The hand of a robot arm is a short housing that swings in a fork. Its rear is open, with a drive board standing just out of it, and needs a cover.

Datum: centre of the housing's rear face; z points backward, x along the swing axis.
- Opening: Ø58 mm bore.
- Swing axis: at z = −30 mm. The fork's hollow has a radius of 48 mm about it, and its side walls are at x = ±32.5 mm. The hand swings ±100° and may not touch.
- Board: Ø54 mm, its back at z = 2.6 mm. Plugs and leads need another 6 mm behind it over most of its area.
- Two leads, Ø3 and Ø2.5 mm, come round the board's rim 24 to 28.5 mm from the centre, at 147° from x, seen from behind.
- It must keep dust out and come off for service. No load.
- 100 a year; no mould.

What limits the cap is the swing. A flat-topped cover deep enough for the plugs would catch the fork's hollow at its edge, so I make a dome: 64 mm across at the foot, 50 mm at z = 10 and 16 mm at z = 14. Its farthest point is √(40² + 25²) = 47.2 mm from the swing axis, inside the 48.

With no mould and 100 a year, sintered PA12 suits the hollow shape, and paint closes its surface. The wall is about 2 mm. A 3 mm collar of Ø57.7 centres the cap in the bore with a little room for sealant, which peels off for service.

Inside, the collar is Ø55, clear of the board. A 16 mm round relief at 147° makes way for the leads. It reaches 29 mm out, as far as the bore's wall, and leaves 1.3 mm of skin at its deepest point, the thinnest in the dome. Sintered PA12 needs 0.7 mm or more to come out sound, and an 18 mm relief about the same centre would leave only about half a millimetre. The collar ends at 28.85 mm, so the relief just breaks through it and would leave feather edges on both sides. There the collar is cut away in a gap 10 mm wide, at whose sides it is 1.15 mm thick again; the rest of it still centres the cap.

CAD program (FreeCAD, mm):

```python
"""Hand cap."""

import FreeCAD as App
import Part
from FreeCAD import Vector

HAND_X = 32
CASE = 58  # case diameter of the drive unit inside the housing, which is also the bore's

O, Z = Vector(0, 0, 0), Vector(0, 0, 1)

# section of corners (diameter, z)
corners = [
    (CASE - 1.3, -3), (CASE - 0.3, -2.5), (CASE - 0.3, 0),
    (2 * HAND_X, 0), (2 * HAND_X, 2), (50, 10), (16, 14), (0, 14),
    (0, 12), (16, 12), (49, 8), (55, 4), (55, -3),
]
points = [Vector(d / 2, 0, z) for d, z in corners]
section = Part.Face(Part.makePolygon(points + points[:1]))
cap = section.revolve(O, Z, 360)

# cable way
cable_way = Part.makeCylinder(8, 6.5, Vector(21, 0, -3)).rotated(O, Z, 147)
cap = cap.cut(cable_way)

# gap in the collar, which would end in feather edges here
gap = Part.makeBox(10, 10, 3, Vector(20, -5, -3)).rotated(O, Z, 147)
cap = cap.cut(gap)

result = cap.removeSplitter()
Part.show(result)
```
